An exhibit's head nods through 36° on a 10 mm pin. Two equal side plates, 32 mm apart inside, form its skeleton. The head weighs about 5 kg and is moved by an air cylinder with 245 N.

All positions are from the pin, rearward and up. The cylinder's eye lies between the plates at 237 / −43.5 mm; its pin runs in spacers whose 10 mm necks are pressed into the plates. Its two 6 mm air tubes leave sideways through one of the plates, at about 117 / −37 and 214 / −22 mm. Three loose-fitting 16 mm bars cross at 167 / 228, 193 / 128 and 212 / 86 mm. A sheet closes the rear at 255 mm, with M6 screws at heights −74 and 58 mm. Its flange lies under the plates at −100 mm. Ahead of the pin stay within 30 mm, because a moving rib is near. Keep it light. Two pieces, indoors.

Weight on the head costs lifting force, so the plate should have metal only between its holes. I use 10 mm 6061-T6, laser-cut, with three windows. The thickness gives the pivot pin a decent seat and lets M6 threads enter the rear edge with 2 mm of metal on each side.

The pivot and the spacer seat are reamed to 10 mm, since both must line up with the second plate. The three bar holes are 16.25 mm, a loose fit. Two 6.6 mm holes take tie bolts that hold the pair together.

The lower window lets the cylinder's air tubes out, with about 10 mm round them, so it must stay where it is. It keeps about 14 mm of metal to the cylinder's seat, where each plate takes half of 245 N. The bottom edge lies at −94 mm, 6 mm above the sheet's flange. The front edge curves back as it rises, away from the rib.

The model, in build123d:

```python
"""Head cheek."""

import math
from build123d import *

X = Vector(1, 0, 0)
Y = Vector(0, 1, 0)


def polar(radius, angle):
    return Vector(radius * math.cos(math.radians(angle)), radius * math.sin(math.radians(angle)))


def yz(point, x=0):
    return Vector(x, *tuple(point)[:2])


PITCH = {3: 0.5, 4: 0.7, 5: 0.8, 6: 1, 8: 1.25, 10: 1.5, 12: 1.75, 16: 2}
CLEAR = {3: 3.4, 4: 4.5, 5: 5.5, 6: 6.6, 8: 9, 10: 11}
THREAD_DEPTH = {3: 8, 4: 11, 5: 14, 6: 17, 8: 22, 10: 25}
SUNK_HEAD = 2.24  # ISO 10642: head over thread
ROD_END = {6: (30, 20, 9, 10, 12), 10: (43, 28, 14, 15, 20), 12: (50, 32, 16, 18, 22)}  # ISO 12240-4: reach, ring, ball, shank, thread
BARREL = {
    16: dict(tube=17.3, cap=20, cap_length=12, eye=12, pin=6, neck=9, nose=16, nose_length=17, reach=82, free=22, rod=6, thread=6, male=16, bare=6, port="M5"),
    25: dict(tube=26.5, cap=30, cap_length=16, eye=16, pin=8, neck=12, nose=22, nose_length=22, reach=104, free=28, rod=10, thread=10, male=22, bare=7, port="G1/8"),
    32: dict(tube=33.6, cap=38, cap_length=18, eye=16, pin=10, neck=15, nose=30, nose_length=26, reach=118, free=34, rod=12, thread=10, male=22, bare=7, port="G1/8"),
    40: dict(tube=41.6, cap=46, cap_length=22, eye=18, pin=12, neck=19, nose=38, nose_length=30, reach=140, free=39, rod=16, thread=12, male=24, bare=8, port="G1/4"),
}
HEAD_RAM = (25, 50)


def shut_length(ram):
    """From the rear eye to the rod end's ball, with the rod drawn in."""
    size = BARREL[ram[0]]
    return size["reach"] + ram[1] + size["bare"] + ROD_END[size["thread"]][0]


def anchor(ram, lever, aim, sweep):
    """The rear eye's place, so that the whole stroke swings a lever through sweep, half to each side of aim."""
    return polar(lever * math.cos(math.radians(sweep / 2)), aim) + polar(shut_length(ram) + ram[1] / 2, aim + 90)


CHEEK_T = 10
EYE_SPACER_WALL = 1
HEAD_LEVER = 80
HEAD_RANGE = (-26, 10)
HEAD_ANCHOR = anchor(HEAD_RAM, HEAD_LEVER, -90 - sum(HEAD_RANGE) / 2, HEAD_RANGE[1] - HEAD_RANGE[0])
HEAD_BACK = 255
HEAD_BOTTOM = -100
HEAD_TOP = 82
HEAD_SCREWS, HEAD_TIES = (-74, 58), ((75, 100), (128, 190))
HEAD_ROD_D = 16
HEAD_RODS = ((0, 167, 228), (-80, 193, 128), (0, 212, 86))


def outline(corners, mode=Mode.ADD):
    """A polygon of (u, v) or (u, v, radius) corners, in the open sketch."""
    corners = [tuple(c) for c in corners]
    with BuildLine() as line:
        FilletPolyline(*[c[:2] for c in corners], radius=[c[2] if len(c) > 2 else 0 for c in corners], close=True)
    make_face(line.edges(), mode=mode)


def disc(centre, radius, mode=Mode.ADD):
    with Locations(tuple(centre)[:2]):
        Circle(radius, mode=mode)


def slot(start, end, width, mode=Mode.ADD):
    start, end = Vector(*tuple(start)[:2]), Vector(*tuple(end)[:2])
    SlotCenterPoint((start + end) / 2, end, width, mode=mode)


def drill(points, along, d, depth, thread=0, ream=False, blind=False, sink=0):
    """Holes that enter at the points. A blind one ends in the drill's point, a blind thread also in two pitches of core hole."""
    run_on = 2 * PITCH[d] if thread and blind else 0
    core = d - PITCH[d] if thread else d
    mouth = [(sink / 2, 0), (d / 2, (sink - d) / 2)] if sink else [(d / 2, 0)]
    end = [(core / 2, depth), (core / 2, depth + run_on)] if run_on else []
    tip = depth + run_on + (0.3 * core if blind else 0)
    rim = [(0, -1), (mouth[0][0], -1), *mouth, (d / 2, depth), *end, (0, tip)]
    tool = Solid.revolve(Face(Wire.make_polygon([(r, 0, z) for r, z in rim])), 360, Axis.Z)
    add([Plane(Vector(p), z_dir=along).location * tool for p in points], mode=Mode.SUBTRACT)


def clearance(points, along, m, depth, sunk=False):
    drill(points, along, CLEAR[m], depth, sink=round(SUNK_HEAD * m, 1) if sunk else 0)


def tapped(points, along, m, through=0):
    drill(points, along, m, through or THREAD_DEPTH[m], thread=m, blind=not through)


def reamed(points, along, d, depth, blind=False):
    drill(points, along, d, depth, ream=True, blind=blind, sink=d + 0.8)


def spacer_seat(points, pin):
    """Through a cheek, for the shouldered spacer of a cylinder's eye."""
    reamed(points, -X, pin + 2 * EYE_SPACER_WALL, CHEEK_T)


with BuildPart() as cheek:
    with BuildSketch(Plane.YZ):
        outline([(-24, -6, 14), (145, HEAD_BOTTOM + 6, 30), (HEAD_BACK, HEAD_BOTTOM + 6, 5), (HEAD_BACK, HEAD_TOP + 10, 30), (215, 190, 80), (178, 268, 25), (100, 235, 40), (40, 100, 100),
                 (-14, 24, 14)])
        slot((116, -33), (210, -19), 36, Mode.SUBTRACT)
        slot((140, 45), (138, 120), 66, Mode.SUBTRACT)
        disc((62, 18), 26, Mode.SUBTRACT)
    extrude(amount=CHEEK_T / 2, both=True)
    reamed([(CHEEK_T / 2, 0, 0)], -X, 10, CHEEK_T)
    spacer_seat([yz(HEAD_ANCHOR, CHEEK_T / 2)], 8)
    drill([(CHEEK_T / 2, y, z) for _, y, z in HEAD_RODS], -X, HEAD_ROD_D + 0.25, CHEEK_T)
    clearance([yz(p, CHEEK_T / 2) for p in HEAD_TIES], -X, 6, CHEEK_T)
    tapped([(0, HEAD_BACK, z) for z in HEAD_SCREWS], -Y, 6)

result = cheek.part
```
